One cover closes each long lower side of a square mobile robot and both corners next to it, against dust and feet. The body is 1,140 square with corners bevelled by 65; from its middle and the floor, M4 threads in the frame lie on the side face 183 each way at heights of 230 and 392, and on the front and rear faces 482 toward this side at 140, 230, 310 and 392. Two rows of nine M5 for a bumper plate, pitch 43.75, pass the side face at heights of 134 and 176, the last two at each end into the frame and the rest into a sill that comes off with the cover to free a battery; flat covers on front and rear end 468.5 from the middle, and a scanner may hang in either corner, which must be open above 385; elsewhere the cover may reach 407. Twenty a year.

Separate corner pieces would put two seams at each bevel, where knocks land. Instead, one sheet runs along the side, round both bevels and on to the front and rear faces, where it stops at 469 and leaves a seam of 0.5.

The sheet is DC01, 2 thick, laser-cut, brushed along its edges to a radius of 0.3 to 0.5 so that they don't cut hands, then bent four times by 45° with an inside radius of 23, and painted. The bends stiffen its ends, and eight screws hold them on the front and rear faces, 13 from the edge. Four more hold the middle.

Each corner has a notch 22 deep that widens upward, so the scanner's lower end has room. Both corners have it, since a scanner may hang in either.

It spans heights from 127 to 407. The 127 left open below let a shoe in as far as a steered tyre, so the cover stops kicks but not toes. To keep toes out, its edge would have to hang at about 35. It stands 190 beyond the axles, so at the foot of a ramp of 1 in 8, the robot's steepest, 35 - 190 / 8 = 11 would be left, too little for a door sill. The scanners guard the gap instead. They look out just above the cover, at about 420, and see shins, not shoes: a shoe reaches some 200 ahead of its shin, and a leg stretched out at 30° adds 420 x tan 30° = 240, together 440. The designer of the safety controls is therefore asked for a field that has the wheels and their steering at rest before a shin is within 500 of the cover. Until that is set, the robot must not drive among people. Sixteen screws in all, with those of the bumper plate that reach the frame, are a slow way to a battery, but the long sheet needs them.

The model, in build123d:

```python
"""Side skirt."""

import math
from build123d import *

X, Y, Z = Vector(1, 0, 0), Vector(0, 1, 0), Vector(0, 0, 1)
BOTH = (1, -1)
CLEAR = {3: 3.4, 4: 4.5, 5: 5.5, 6: 6.6, 8: 9, 10: 11, 12: 13.5}  # ISO 273
HALF, BEVEL, BEND, SKIN = 570, 65, 23, 2
SKIRT_Z = (127, 407)
SEAM = 469
NOTCH_Z = 385
RIB_X = 183
STRAP_X = 482
RIB_SCREWS_Z = (230, 392)
STRAP_SCREWS_Z = (140, 230, 310, 392)
LOW_PLATE_Z = 155
LOW_SCREWS = [(43.75 * k, LOW_PLATE_Z + 21 * s) for k in range(-4, 5) for s in BOTH]
DOWN = (Align.CENTER, Align.CENTER, Align.MAX)


def polar(radius, angle):
    return radius * math.cos(math.radians(angle)), radius * math.sin(math.radians(angle))


def on(points, way):
    """Places at the points, their z along way."""
    return [Plane(tuple(Vector(p)), z_dir=way).location for p in points]


def drill(points, way, d, depth):
    """Holes into a face that looks along way."""
    with Locations(*on(points, way)):
        Cylinder(d / 2, depth, align=DOWN, mode=Mode.SUBTRACT)


def outline(plane, points, radius=0):
    """A polygon on a plane, its corners rounded."""
    with BuildSketch(plane) as sketch:
        Polygon(*points, align=None)
        if radius:
            fillet(sketch.vertices(), radius)
    return sketch.sketch


def folded(plane, points, thickness, radius):
    """The section of a sheet whose outer face runs anticlockwise through the points."""
    path = [Vector(p) for p in points]
    inward = [Z.cross(b - a).normalized() for a, b in zip(path, path[1:])]
    inner = [p + (m + n) * (thickness / (1 + m.dot(n))) for p, m, n in zip(path, inward[:1] + inward, inward + inward[-1:])]
    with BuildSketch(plane) as sketch:
        with BuildLine():
            FilletPolyline(*path, radius=radius + thickness)
            FilletPolyline(*inner, radius=radius)
            Line(path[0], inner[0])
            Line(path[-1], inner[-1])
        make_face()
    return sketch.sketch


def face_points(points, y=HALF):
    return [(x, -y, z) for x, z in points]


RIB_SCREWS = [(RIB_X * s, z) for s in BOTH for z in RIB_SCREWS_Z]
WRAP = [(-HALF, -SEAM), (-HALF, BEVEL - HALF), (BEVEL - HALF, -HALF), (HALF - BEVEL, -HALF), (HALF, BEVEL - HALF), (HALF, -SEAM)]

centre = (HALF - BEVEL - (BEND + SKIN) * math.tan(math.radians(22.5)), BEND + SKIN - HALF)  # of the bend at the side face's +x end
with BuildPart() as skirt:
    extrude(folded(Plane.XY.offset(SKIRT_Z[0]), WRAP, SKIN, BEND), SKIRT_Z[1] - SKIRT_Z[0], dir=Z)
    for s in BOTH:  # a notch at each corner, for a scanner
        sections = []
        for z, angle in ((NOTCH_Z, -45), (SKIRT_Z[1], -90)):
            x, y = polar(3 * BEND, angle)
            edge = [centre, (centre[0] + x, centre[1] + y), (HALF + BEVEL, -HALF - BEVEL), (-centre[1] - y, -centre[0] - x), (-centre[1], -centre[0])]
            sections.append(outline(Plane.XY.offset(z), [(px * s, py) for px, py in edge[::s]]))
        loft(sections, ruled=True, mode=Mode.SUBTRACT)
        drill([(HALF * s, -STRAP_X, z) for z in STRAP_SCREWS_Z], X * s, CLEAR[4], SKIN)
    drill(face_points(RIB_SCREWS), -Y, CLEAR[4], SKIN)
    drill(face_points(LOW_SCREWS), -Y, CLEAR[5], SKIN)

result = skirt.part
```
